Carries and insulates a magnet's coil, and guides its plunger's rear end. x runs back from the seat; y and z from the axis.

- Winding: 3,000 turns of 0.28 mm wire, at least 1 mm from steel, up to 105 °C; its start must stay clear of the layers.
- Inside: a 20 mm steel sleeve to x 17.3, then a 19 mm plastic flange to 18.5, on which this part bears; a 13 mm steel plunger whose rear end travels x 38.5 to 45.5; a fixed 13 mm steel core from 45.6.
- Rubber ring, 13 x 2.5 mm, against the frame at x 71.5; squeeze it 0.5 mm.
- Frame: inner faces at y ±17.5, with bumps at z -9.9 to -6.1 and 10.1 to 13.9 to pass. No turning allowed. Front plate ends at x 3.3.
- Covers at z -15.6 and 17.
- Two 1 mm terminals at x 67.5, y ±6, 3.5 mm deep, shoulders at z 15.5.
- V-0; two mould slides at most.

Heat, winding pressure and the ring's constant squeeze call for glass-filled V-0 polyamide, moulded. The halves part on the axis, and a slide from each end forms the bore. The slides meet over the fixed core, where nothing runs.

The barrel is 16 mm across, stepping up to 22.6 mm over the sleeve, with at least 1.1 mm of wall. Wound to 30 mm, the space is about 370 mm² for 185 mm² of copper, a fill of 0.5. The flanges are 31 mm square and 1.5 mm thick, with rounded roots.

From x 36 to 46.6 the bore is a plain 13.25 mm land, which guides the plunger's end throughout its stroke; beyond it the bore is drafted. Wings on the rear flange, 34.8 mm across, stop it turning and pass between the frame's bumps. Two slots in that flange let the wire's start rise clear of the layers. Square posts of 3.4 mm hold the terminals, and an 18 mm hub ends at x 69.5 to squeeze the ring.

The model, in build123d:

```python
"""Bobbin."""

from build123d import *

DRAFT, WALL, PLAY = 0.6, 1.2, 0.1
SIDES = (-1, 1)
SHEET = 2.5
FRAME_L = 74
FRAME_W = 40
BACK_X, INSIDE_Y = FRAME_L - SHEET, FRAME_W / 2 - SHEET
PLATE_X = 0.8
PLATE_BACK = PLATE_X + SHEET
STROKE, SHIM = 7, 0.1
NOSE_X = 0.5
CORE_D = 13
CORE_L = 38
POLE_X = NOSE_X + CORE_L + STROKE + SHIM
SLEEVE_D = 20
SLEEVE_L = 16.5
SLEEVE_END = PLATE_X + SLEEVE_L
BORE = CORE_D + 0.25
BARREL_D = 16
HUB_D = 22.6
FLANGE, FLANGE_T, ROOT_R, ROOT_H = 31, 1.5, 0.7, 1
COIL_X0, COIL_X1 = 6.3, 65.5
RING_CORD, RING_SQUEEZE = 2.5, 0.5  # the O-ring clamps bobbin, guide and sleeve against the front plate
BOBBIN_X0, BOBBIN_X1, STEP_X = PLATE_BACK + 0.6, BACK_X - RING_CORD + RING_SQUEEZE, SLEEVE_END + WALL
LAND_X0, LAND_X1 = NOSE_X + CORE_L - 2.5, POLE_X + 1  # the plain part of the bore: the core's rear bearing
KEY_Z = (-5.5, 9.5)  # the rear flange's wings fit between the frame's legs, and pass between the lances
TERMINAL_D = 1
TERMINAL_X = 67.5
TERMINAL_Y = 6
TERMINAL_Z = 12
POST_W, POST_TOP, SLOT_Y, SLOT_W = 3.4, FLANGE / 2, 3.2, 1.6


def block(x0, x1, y0, y1, z0, z1, radii=None):
    """A moulded block, full size at z0 and drafted toward z1; radii at its front and rear corners."""
    with BuildPart() as part:
        with BuildSketch(Plane.XY.offset(z0)) as plan:
            with Locations(((x0 + x1) / 2, (y0 + y1) / 2)):
                Rectangle(x1 - x0, abs(y1 - y0))
            if radii:
                fillet(plan.vertices().group_by(Axis.X)[0], radii[0])
                fillet(plan.vertices().group_by(Axis.X)[-1], radii[1])
        extrude(amount=abs(z1 - z0), taper=DRAFT)
        if z1 < z0:
            mirror(about=Plane.XY.offset(z0), mode=Mode.REPLACE)
    return part.part


def turned(points):
    """A profile of (x, diameter) or (x, diameter, corner radius), revolved about X."""
    with BuildPart() as part:
        with BuildSketch() as profile:
            Polygon(*[(x, d / 2) for x, d, *_ in points], align=None)
            for x, d, radius in (point for point in points if len(point) == 3):
                fillet(profile.vertices().sort_by_distance((x, d / 2, 0))[0], radius)
        revolve(axis=Axis.X)
    return part.part


def bobbin_bore():
    """Sits on the pole sleeve at the front; drafted from both ends to the land that guides the core."""
    return turned([(BOBBIN_X0, 0), (BOBBIN_X0, SLEEVE_D + 0.4), (STEP_X, SLEEVE_D + PLAY, 0.5), (STEP_X, BORE + 0.4),
                   (LAND_X0, BORE), (LAND_X1, BORE), (BOBBIN_X1, BORE + 0.45), (BOBBIN_X1, 0)])


def flange_root(x, d, way):
    """The barrel's profile where it blends into the flange face at x, which looks along way."""
    return [(x - way * 0.2, d + 2 * ROOT_H), (x + way * 0.2, d, ROOT_R)][::way]


half, post, step = FLANGE / 2, POST_W / 2, STEP_X + WALL
seat_x, seat_d = COIL_X1 + FLANGE_T - 2 * PLAY, CORE_D + 2 * RING_CORD
with BuildPart() as bobbin:
    for x, s in ((x, s) for x in (COIL_X0 - FLANGE_T, COIL_X1) for s in SIDES):
        add(block(x, x + FLANGE_T, -half, half, 0, s * half))
    add([block(COIL_X1, COIL_X1 + FLANGE_T, PLAY - INSIDE_Y, INSIDE_Y - PLAY, 0, z) for z in KEY_Z])
    for y in (-SLOT_Y, SLOT_Y):  # wire slots down to the barrel keep the start of the winding off its layers
        add(block(COIL_X1 - 1, BOBBIN_X1, y - SLOT_W / 2, y + SLOT_W / 2, half, 0), mode=Mode.SUBTRACT)
    add(turned([(BOBBIN_X0, 0), (BOBBIN_X0, HUB_D), *flange_root(COIL_X0 - FLANGE_T, HUB_D, -1), *flange_root(COIL_X0, HUB_D, 1),
                (step, HUB_D, WALL), (step, BARREL_D, ROOT_R), *flange_root(COIL_X1, BARREL_D, -1), (seat_x, seat_d),
                (BOBBIN_X1, seat_d), (BOBBIN_X1, 0)]))
    for y in (-TERMINAL_Y, TERMINAL_Y):
        add(block(TERMINAL_X - post, TERMINAL_X + post, y - post, y + post, 0, POST_TOP))
        with Locations((TERMINAL_X, y, POST_TOP)):
            Hole((TERMINAL_D - 0.01) / 2, POST_TOP - TERMINAL_Z)
    add(bobbin_bore(), mode=Mode.SUBTRACT)

result = bobbin.part
```
